Rain can enter a quadcopter's arm at its hinge and run along the hollow arm root into the electronics. Close the root's inner end. Two identical pieces do this for each of four roots, so 800 are needed a year.

The root's end is a flat rim, 76 × 48 outside with 5 mm corners and 3.5 wide. Plates lie directly above and below it, 48 apart. From the middle of the opening, two 7 mm silicone leads pass at 4 to the left and 4 to the right, and one 4 mm lead at 12 to the right, all at mid-height. Before they are fitted, the thick leads carry lugs 13 wide and the thin one a plug. An arm must be removable later. There is no load beyond splashing water. -10 to +40 °C.

The lugs are wider than the leads, so nothing can be threaded through a closed hole. The piece is therefore half of the wall, parted at mid-height through all three leads. One half is fixed first, the leads are laid in, and the other half closes over them. Turned over, the same shape serves as the upper half.

It is EPDM sheet, 3 mm thick, which stands weather and gives way round the leads. Laser cutting needs no die.

The notches are cut to nine tenths of each lead, 6.3 and 3.6, so that the rubber grips. The two halves together measure 74.5 × 47.5. That fits between the plates with 0.5 to spare and still covers about 2.7 of the rim at the sides for glue.

CAD program (FreeCAD, mm):

```python
"""Root bulkhead. Two of these shut the root against rain from the open hinge; the upper one goes in after the arm's three leads, and grips them"""

import FreeCAD as App
import Part
from FreeCAD import Vector

ROOT_W = 76
ROOT_H = 48
ROOT_ROWS = [(52, 76, 48, 5), (75, 74, 48, 6), (98, 69.5, 48, 9), (121, 63, 47.5, 13), (144, 56, 47, 18), (167, 50.5, 47, 21),
             (190, 47.5, 47, 22.4), (208, 47, 47, 22.5), (226, 47, 47, 22.5)]  # x, width, height, corner radius
BULKHEAD_T, ARM_LEAD_Y, SIGNAL_LEAD_Y, ARM_LEAD_D, SIGNAL_LEAD_D, LEAD_GRIP = 3, 4, 12, 7, 4, 0.9

width = ROOT_W - 1.5
height = (ROOT_H - 0.5) / 2

bulkhead = Part.makeBox(width, height, BULKHEAD_T, Vector(-width / 2, 0, 0))
corners = [e for e in bulkhead.Edges
           if e.BoundBox.ZLength > BULKHEAD_T / 2 and e.CenterOfMass.y > height / 2]
bulkhead = bulkhead.makeFillet(ROOT_ROWS[0][3], corners)

for y, d in ((-ARM_LEAD_Y, ARM_LEAD_D), (ARM_LEAD_Y, ARM_LEAD_D), (SIGNAL_LEAD_Y, SIGNAL_LEAD_D)):
    bulkhead = bulkhead.cut(Part.makeCylinder(LEAD_GRIP * d / 2, BULKHEAD_T + 2, Vector(y, 0, -1)))

result = bulkhead
Part.show(result)
```
